The figure's hand is a clamp, and this is the plate that hangs from the wrist. Twenty a year.

From the middle of its top edge: four M4 screws, fixed in the opposing plate, come through at x = ±12.5, 17.5 and 48.5 mm down. They stand 25.2 mm out of that plate. Each takes a washer 0.8 thick and 9 across, and a wing nut that needs 4.6 mm of thread and sweeps 20 mm. The clamp must open at least 5 mm with the nuts still fully engaged, and its plates must slide freely.

A screw eye of 2.5 mm wire goes into the top edge. Its shank is 25 mm long, the lower 17.5 mm threaded, and the loop's centre stands 7.5 mm above the wood. It may have to carry 29 N when a child lifts the figure by the hand. The whole hand should weigh at least 80 g to balance the forearm; the rest of it weighs nearly 60 g.

Screw length decides the thickness: 25.2 - 0.8 - 4.6 - 5 leaves 14.8 mm. I take 14 mm, which lets the clamp open by 5.8 mm.

At 42 x 66 mm the plate has 6 mm of wood beside the holes and 15 mm below them. In beech it weighs 4.2 x 1.4 x 6.6 cm x 0.7 = 27 g, which brings the hand to about 85 g. Cedar would give some 15 g and miss the 80 g, and it would dent sooner under the washers.

The clamp holes are 4.5 mm, so the plate slides on its screws. The eye goes in midway between them and keeps 9 mm of wood to each. Its plain shank gets a seat 2.6 mm wide and 5.5 mm deep, and its thread a 1.6 mm pilot, both wetted with epoxy. At 29 N the thread's π x 2.5 x 17.5 = 137 mm² sees 0.2 MPa. The piece is sawn from planed strip and drilled in a jig.

The model, in FreeCAD:

```python
"""Palm."""

import math
import FreeCAD as App
import Part
from FreeCAD import Vector

CLAMP_CLEAR = 4.5
PILOT_EXTRA = 1  # a pilot runs this far past its screw's tip
DRILL_POINT = 118
GLUE = 0.1  # play of a glued round seat
HAND_W, HAND_L, HAND_T, HAND_HOLES = 42, 66, 14, (25, 31)
WIRE, LOOP_BORE, EYE_PILOT = 2.5, 6, 1.6  # screw eyes
EYE_SHANK, THREADED = 25, 0.7  # longest in end grain; and the share of a shank that is threaded
HOME = 7.5  # middle of a screw eye's loop above the wood
LOOP_R = (LOOP_BORE + WIRE) / 2
Y, Z = Vector(0, 1, 0), Vector(0, 0, 1)


def grid(xs, ys):
    return [(x, y) for y in ys for x in xs]


def pair(size):
    return (-size, size)


def drill(at, along, d, depth):
    """What a drill takes out of a piece, with its point."""
    r = d / 2
    point = r / math.tan(math.radians(DRILL_POINT / 2))
    shaft = Part.makeCylinder(r, depth, at, along)
    tip = Part.makeCone(r, 0, point, at + along * depth, along)
    return shaft.fuse(tip)


def loop_height(shank):
    """From the end of a screw eye's thread to the middle of its loop."""
    return (1 - THREADED) * shank + WIRE / 2 + LOOP_R


def eye_holes(at, along, out, shank=EYE_SHANK):
    """A seat as deep as a screw eye's plain shank goes in, and the pilot for its thread; both are wetted with epoxy."""
    seat = loop_height(shank) - out
    return [drill(at, along, WIRE + GLUE, seat),
            drill(at + along * seat, along, EYE_PILOT, THREADED * shank + PILOT_EXTRA)]


CLAMP_SPOTS = grid(pair(HAND_HOLES[0] / 2), [-HAND_L / 2 + z for z in pair(HAND_HOLES[1] / 2)])
HOLES = ([drill(Vector(x, -HAND_T / 2, z), Y, CLAMP_CLEAR, HAND_T + 1) for x, z in CLAMP_SPOTS]
         + eye_holes(Vector(0, 0, 0), -Z, HOME))

result = Part.makeBox(HAND_W, HAND_T, HAND_L, Vector(-HAND_W / 2, -HAND_T / 2, -HAND_L))
for hole in HOLES:
    result = result.cut(hole)
result = result.removeSplitter()

Part.show(result)
```
